We need a small holder that keeps the edges of two silicon wafers against a graphite plate, one on each face, and passes current into them. The plate is 2.5 mm thick and has a reamed hole, 8.5 mm H6. Each wafer is 0.18 to 0.2 mm thick and lies flat on its face of the plate, its straight edge running 3.4 mm from the hole's axis. The holder may cover at most 1 mm of the wafer and stand at most 2 mm off the plate, because a live neighbour faces it.

It goes in from one side, centred within 0.1 mm, and must come out again when worn. A wafer weighs 0.11 N. It works at 480 °C in plasma and is stripped in hydrofluoric acid; metal is forbidden. Yearly need: 136,800.

A round pin with a groove at each end does this, and at 136,800 a year it can be turned from graphite rod. Graphite conducts, bears the acid and grows with the plate.

The base is 8.52 mm, a light press in the 8.5 mm hole. That is finer than usual turning scatter, so each pin is gauged. The caps are 8.4 mm, so the leading one passes through the hole.

The neck is 6.5 mm. From it a 45° slope rises to the cap, starting 0.05 mm above the plate. A wafer's edge meets this slope 0.8 mm inside the cap's rim and is pushed towards the plate. With the pin 0.1 mm proud the slope starts at 0.15 mm, still below a 0.18 mm wafer.

Each cap stands 1.35 mm off the plate. Small lead-ins on the base start the press.

The model, in CadQuery:

```python
"""Wafer pin."""

from math import radians, tan
import cadquery as cq

PLATE_T = 2.5
PIN_HOLE = 8.5
SMALL_HOLE = 6
PIN_D = {PIN_HOLE: PIN_HOLE + 0.02, SMALL_HOLE: SMALL_HOLE + 0.015}  # light press, every pin gauged
PIN_SUNK, OUTER_PIN_SUNK = 0.1, 0.4
LEAD_L, LEAD_H = 0.2, 0.1
GROOVE, NECK_W = 1, 0.15
CAP_PLAY, CAP_T, CAP_SLOPE, CAP_EDGE = 0.1, 1.3, 45, 0.25


def pin_head(hole):
    """Radius and height from the plate's middle: base, neck, sloping cap."""
    base, neck, cap = PIN_D[hole] / 2, hole / 2 - GROOVE, (hole - CAP_PLAY) / 2
    shoulder = PLATE_T / 2 - PIN_SUNK
    root = shoulder + NECK_W
    crest, top = root + (cap - neck) * tan(radians(CAP_SLOPE)), root + CAP_T
    return [(base, shoulder - LEAD_L), (base - LEAD_H, shoulder), (neck, shoulder), (neck, root),
            (cap, crest), (cap, top - CAP_EDGE), (cap - CAP_EDGE, top), (0, top)]


def pin_tail(hole, outer):
    """A second head, or a plain end in the outer plates, which carry wafers on their inner faces only."""
    base, back = PIN_D[hole] / 2, OUTER_PIN_SUNK - PLATE_T / 2
    return [(base, back + LEAD_L), (base - LEAD_H, back), (0, back)] if outer else [(r, -z) for r, z in pin_head(hole)]


hole = PIN_HOLE
outer = False

result = (
    cq.Workplane("XZ")
    .polyline([*reversed(pin_tail(hole, outer)), *pin_head(hole)])
    .close()
    .revolve(360, (0, 0, 0), (0, 1, 0))
)
```
